The lower half of a drone's weather shell closes the space under its arms. Datum: the deck's top at the centre, z up, x to the side.

- The shell lies on the flat deck and meets the upper shell at z = 55, on a plan about 480 long (y) and 400 wide.
- Six 40 mm arm tubes leave at z = 55: two along x from the centre, four from (±85, 0) at 62 degrees to x. Rubber collars with a 59 mm bore seal at 221 mm along each.
- Through the bottom pass eight 9 mm spigots at (±157, ±64) and (±157, ±106), a 34 mm grommet at the centre, 16 mm grommets at (0, ±78), and a switch nut, 16 mm over its corners, at (158, 0). The spigots' 12 mm shoulders stand 2 mm above the deck and hold the shell down.
- Four M4 button heads, 2.2 mm high, stand on the deck under the shell at (±131, ±157).
- Two M4 screws join the upper shell: at the tail at z = 46, and from below at y = -182.
- Rain must drain at (±150, ±35).
- It carries no flight load. 200 a year.

A large, thin, curved cover at 200 a year suits vacuum forming: one form, then a router for rim and holes. I use 2 mm ASA, which stands sunlight. The form is hollow, which keeps the outside true: the sheet thins as it is drawn, and over a raised form a neck thinned to 1.5 mm would measure only 56 + 2 × 1.5 = 59 mm, and the collar would not grip. All walls lean outward towards the rim, so the sheet lifts off the form.

The rim stops 0.4 mm below the seam and leaves half of a 0.8 mm gap for a seal. At each arm the shell runs out into a half neck of 60 mm diameter that ends at 221 mm. The 59 mm collar stretches over it and holds both shells together there.

Holes for the spigots are 10 mm, which gives 0.5 mm all round for the spread of a formed part. The flat thins too, so the shell has a few tenths of a millimetre of play under the spigots' shoulders; the six rubber collars, which grip both necks and tubes, keep it from rattling. The switch hole is 20 mm, so that the nut seats on the deck and not on plastic. Four 5 mm holes drain the lowest flat.

The form lifts the shell by 1 mm over each of the four screw heads on the deck, on a round 12 mm wide whose sides lean as the walls do. Without that the shell would cut about 0.07 mm into the two heads at the tail and clear the two at the nose by only 0.1 mm. With it, the gaps are about 0.9 mm and 1.1 mm.

The model, in build123d:

```python
"""Belly, the lower shell. The upper one is the dome, and ROOF holds its control points.

z = 0 is the ground here: the deck's top lies at z = 605 and the seam at z = 660. The tail points to +y.
"""

import functools
import math
from build123d import *

ARM_Z = 660
CORNER_X, CORNER_ANGLE = 85, 62
CLEAR = {3: 3.4, 4: 4.5, 5: 5.5}
RISER_Y, RISER_D, TRUNK_D = 78, 16, 34
SHELL_WALL, SHELL_DRAFT, EAVE_R, BELLY_Z, SEAM_GAP = 2, 3, 6, 605, 0.8
DRAIN_D, DRAINS = 5, [(x, y) for x in (-150, 150) for y in (-35, 35)]  # through belly and deck
HEADS, HEAD_LIFT = [(x, y) for x in (-131, 131) for y in (-157, 157)], (12, 1)  # the screw heads on the deck, and the width and height of the shell's lift over each
NECK_D, NECK_START, NECK_END = 60, 150, 221
KEEL = (0.895, 0.58, 0.71)  # the flat of the belly against the eave: across, along the middle, along the corners
ROOF = [(-234, 712, (75, 708), (83, 702), (173, -180, 688)),
        (-195, 725, (87, 718), (95, 711), (190, -158, 691)),
        (-135, 739, (103, 729), (112, 721), (184, -120, 703)),
        (-80, 748, (120, 735), (130, 726), (182, -75, 703)),
        (-50, 752, (126, 737), (136, 727), (187, -40, 705)),
        (0, 758, (121, 742), (139, 727), (196, 0, 709)),
        (60, 761, (113, 745), (141, 724), (183, 60, 705)),
        (130, 759, (103, 745), (141, 717), (184, 120, 702)),
        (195, 753, (94, 743), (138, 710), (190, 158, 696)),
        (234, 746, (86, 740), (134, 706), (173, 180, 693))]
DOME_SCREW_Z = 651
DOME_POST_Y = -182
DECK_THICK = 3
SWITCH_AT = (158, 0)
SWITCH_WAY_D = 20
SKID_X = 370
FOAM_D = 35
STRUT_Y = 85
SPLAY = 20
EAR_AT = 21
STRUT_COLLAR_Z = 464
SPACER_SPIGOT = 9
SKID_Z = FOAM_D / 2
DECK_Z = BELLY_Z - DECK_THICK
DECK_ALONG, COLLAR_ALONG = ((z - SKID_Z) / math.cos(math.radians(SPLAY)) for z in (DECK_Z, STRUT_COLLAR_Z))
SIGNS = (-1, 1)
X, Y, Z = Vector(1, 0, 0), Vector(0, 1, 0), Vector(0, 0, 1)
ARMS = [Location((x, 0, ARM_Z), (0, 0, a)) for x, a in ((0, 0), (CORNER_X, CORNER_ANGLE), (-CORNER_X, 180 - CORNER_ANGLE), (0, 180), (-CORNER_X, 180 + CORNER_ANGLE), (CORNER_X, -CORNER_ANGLE))]
SIDES = [Rot(0, 0, 0), Rot(0, 0, 180)]
LEGS = [side * Pos(SKID_X, s * STRUT_Y, SKID_Z) * Rot(0, -SPLAY, 0) for side in SIDES for s in SIGNS]
SPACERS = [tuple((leg * Pos(0, s * EAR_AT, DECK_ALONG)).position)[:2] for leg in LEGS for s in SIGNS]
RISERS = [(0, s * RISER_Y) for s in SIGNS]


def rods(d, length, starts, way=Z, mode=Mode.ADD):
    with Locations(*(Plane(origin=start, z_dir=way).location for start in starts)):
        Cylinder(d / 2, length, align=(Align.CENTER, Align.CENTER, Align.MIN), mode=mode)


def holes(d, depth, starts, way=Z):
    rods(d, depth, starts, way, Mode.SUBTRACT)


def spans(line):
    """The quadratic arcs that round every inner corner of a control line."""
    joints = [line[0], *((a + b) / 2 for a, b in zip(line[1:-2], line[2:-1])), line[-1]]
    return list(zip(joints, line[1:-1], joints[1:]))


def heading(line, k):
    return sum(((line[i + 1] - line[i]).normalized() for i in (k - 1, k) if 0 <= i < len(line) - 1), Vector())


@functools.cache
def roof_cage(wall):
    cage = []
    for y, crown, (band_x, band_z), (foot_x, foot_z), (eave_x, eave_y, eave_z) in ROOF:
        half = [(band_x * 0.4, crown), (band_x - 5, band_z + (crown - band_z) / 9), (band_x, band_z), (foot_x, foot_z), (foot_x + 5, foot_z - 1),
                ((foot_x + eave_x) / 2 + 5, foot_z * 0.6 + eave_z * 0.4), (eave_x, eave_z)]
        cage.append([Vector(x, y + (eave_y - y) * (x / eave_x) ** 2, z) for x, z in (*((-x, z) for x, z in half[::-1]), *half)])
    columns = list(zip(*cage))
    return [[p - heading(row, j).cross(heading(columns[j], i)).normalized() * wall for j, p in enumerate(row)] for i, row in enumerate(cage)]


def wall_sections(section, wall):
    """For each of the four walls, its section at every control point of the eave."""
    outer, inner = ([cage[0], [row[-1] for row in cage], cage[-1][::-1], [row[0] for row in cage[::-1]]] for cage in (roof_cage(0), roof_cage(wall)))
    walls = []
    for s, side in enumerate(outer):
        plan = [Vector(p.X, p.Y) for p in (outer[s - 1][-2], *side, outer[(s + 1) % 4][1])]
        outs = [heading(plan, k + 1).cross(Z).normalized() for k in range(len(side))]
        seams = [Vector(p.X, p.Y, ARM_Z) + out * (EAVE_R + (p.Z - ARM_Z) * math.tan(math.radians(SHELL_DRAFT)) - wall) for p, out in zip(side, outs)]
        walls.append([section(*each) for each in zip(side, inner[s], outs, seams)])
    return walls


def skin(sections, first=0, last=None):
    return [Face.make_bezier_surface([list(arc) for arc in arcs[first:last]]) for arcs in zip(*map(spans, zip(*sections)))]


def lid_of(walls, k):
    return Face(Wire([Edge.make_bezier(*arc) for sections in walls for arc in spans([section[k] for section in sections])]))


@functools.cache
def belly_body(wall, skirt):
    """The belly as a solid, less the wall, and carried on above the seam by the skirt."""
    def section(eave, start, out, seam):
        across, middle, corners = KEEL
        keel = Vector(eave.X * across, eave.Y * (middle + (corners - middle) * min((eave.X / ROOF[0][-1][0]) ** 2, 1)), BELLY_Z + wall)
        if abs(out.X) > abs(out.Y):
            keel = Vector(keel.X, math.copysign(min(abs(eave.Y) * 0.85, abs(eave.Y) * corners + 10), eave.Y), keel.Z)
        run = Vector(keel.X - seam.X, keel.Y - seam.Y)
        knee = seam + run * 0.1 + Z * ((keel.Z - ARM_Z) * 0.65)
        return [seam + (seam - knee) * (skirt / (seam.Z - knee.Z)), seam, knee, keel - run * 0.6, keel]
    walls = wall_sections(section, wall)
    return Solid(Shell([*(face for w in walls for face in skin(w, 0, 2) + skin(w, 1, 5)), lid_of(walls, 0), lid_of(walls, -1)])).fix()


@functools.cache
def lifted_belly(wall, skirt):
    """The belly's body, lifted over the screw heads; the lifts' sides lean, so that the sheet leaves the form."""
    width, lift = HEAD_LIFT
    r = width / 2 + wall
    with BuildPart() as part:
        add(belly_body(wall, skirt))
        with BuildPart(mode=Mode.SUBTRACT):
            with Locations(*((x, y, BELLY_Z) for x, y in HEADS)):
                Cone(r + 1, r - 1, 10, align=(Align.CENTER, Align.CENTER, Align.MIN))
            add(Pos(0, 0, lift) * belly_body(wall, skirt), mode=Mode.SUBTRACT)
    return part.part


@functools.cache
def necks(wall, end):
    with BuildPart() as part:
        for arm in ARMS:
            with BuildSketch(Plane(origin=(arm * Pos(NECK_START, 0, 0)).position, x_dir=Z, z_dir=arm.x_axis.direction)):
                Circle(NECK_D / 2 - wall)
            extrude(amount=end - NECK_START)
    return part.part


def half_shell(body, keep):
    add(body(0, 4))
    add(necks(0, NECK_END))
    add(body(SHELL_WALL, 6), mode=Mode.SUBTRACT)
    add(necks(SHELL_WALL, NECK_END + 2), mode=Mode.SUBTRACT)
    split(bisect_by=Plane.XY.offset(ARM_Z + SEAM_GAP / (2 if keep == Keep.TOP else -2)), keep=keep)


def on_skin(body, origin, way):
    """The plane that touches a body where a line from inside leaves it."""
    point, normal = body.find_intersection_points(Axis(origin, way))[-1]
    return Plane(origin=point, x_dir=X, z_dir=normal)


@functools.cache
def dome_screw_planes():
    """Where the two screws that hold the dome sit on the belly: at the tail, and under the nose."""
    return on_skin(belly_body(0, 4), (0, 0, DOME_SCREW_Z), Y), on_skin(belly_body(0, 4), (0, DOME_POST_Y, ARM_Z), -Z)


with BuildPart() as part:
    half_shell(lifted_belly, Keep.BOTTOM)
    holes(SPACER_SPIGOT + 1, 6, [(x, y, BELLY_Z - 1) for x, y in SPACERS])
    holes(TRUNK_D, 6, [(0, 0, BELLY_Z - 1)])
    holes(RISER_D, 6, [(x, y, BELLY_Z - 1) for x, y in RISERS])
    holes(DRAIN_D, 6, [(x, y, BELLY_Z - 1) for x, y in DRAINS])
    holes(SWITCH_WAY_D, 6, [(*SWITCH_AT, BELLY_Z - 1)])
    for seat in dome_screw_planes():
        holes(CLEAR[4], 6, [seat.offset(1).origin], -seat.z_dir)

result = part.part
```
